A swinging arm that evens out foil tension needs a bearing on its fixed steel pin. The pin is 11.96 mm in diameter and stands out from a wall; measured from that wall, the 8 mm thick aluminium arm lies from 6 to 14 mm and has a 16 H7 hole, and the pin's head begins at 16 mm. The arm swings 20° slowly, all day, in a dry indoor bay, under at most 100 N acting 114 mm out from the wall; 20 bearings are needed a year.

The load sits well outside the bearing, so tilt matters more than weight. I use nearly all the pin: the bush is 15.8 mm long and leaves 0.2 mm of end play under the head. With the load 106 mm from the bush's middle, the moment is 10.6 Nm and the edge pressure about 6 x 10,600 / (12 x 15.8²) = 21 MPa. Phosphor bronze takes that at such a slow swing if the pin is greased when the arm is fitted, and again at each service; dry, the bush would wear and drag.

A 24 mm flange, 6 mm thick, spaces the arm off the wall and serves as its thrust face. The 16.05 mm spigot presses into the arm's hole. The bore is 12.06 mm, which gives 0.10 mm of play before pressing closes it a little; 200 mm out, that lets the arm's load droop by up to 1.3 mm.

It is turned from bar, with 0.3 mm chamfers that help the spigot enter.

CAD program (build123d, mm):

```python
"""Dancer bush."""

import math
from build123d import *

def polygon(points):
    """A face through corners (x, y) or (x, y, radius)."""
    ends = []
    for before, corner, after in zip([points[-1], *points], points, [*points[1:], points[0]]):
        at, radius = Vector(*corner[:2]), corner[2] if len(corner) > 2 else 0
        a, b = (Vector(*before[:2]) - at).normalized(), (Vector(*after[:2]) - at).normalized()
        half = math.radians(a.get_angle(b)) / 2
        run = radius / math.tan(half)
        ends.append([at + a * run, at + (a + b).normalized() * (radius / math.sin(half) - radius), at + b * run] if radius else [at])
    edges = []
    for here, following in zip(ends, [*ends[1:], ends[0]]):
        if len(here) == 3:
            edges.append(Edge.make_three_point_arc(*here))
        if (here[-1] - following[0]).length > 1e-6:
            edges.append(Edge.make_line(here[-1], following[0]))
    return Face(Wire(edges))


def stepped(outside, inside=(), z=0, edge=0.5, grooves=()):
    """Half the section of a turned piece, from steps (diameter, length) along Z; its outer edges are chamfered. Grooves are (z, width, root diameter)."""
    def stairs(steps):
        points, at = [], z
        for d, length in steps:
            points += [(d / 2, at), (d / 2, at + length)]
            at += length
        return points
    total = sum(length for _, length in outside)
    corners = [Vector(*p) for p in stairs(outside) + stairs(inside if isinstance(inside, list) else [(inside or 0, total)])[::-1]]
    points = []
    for before, at, after in zip([corners[-1], *corners], corners, [*corners[1:], corners[0]]):
        a, b = before - at, after - at
        size = min(edge, a.length * 0.4, b.length * 0.4) if at.X > 0 and b.cross(a).Z > 0 else 0
        points += [at + a.normalized() * size, at + b.normalized() * size] if size else [at]
    face = polygon([(p.X, p.Y) for p in points])
    for at, width, root in grooves:
        face = face.cut(polygon([(root / 2, at), (root, at), (root, at + width), (root / 2, at + width)])).face()
    return Plane.XZ * face


with BuildPart() as part:
    revolve(stepped([(24, 6), (16.05, 9.8)], 12.06, edge=0.3), Axis.Z)

result = part.part
```
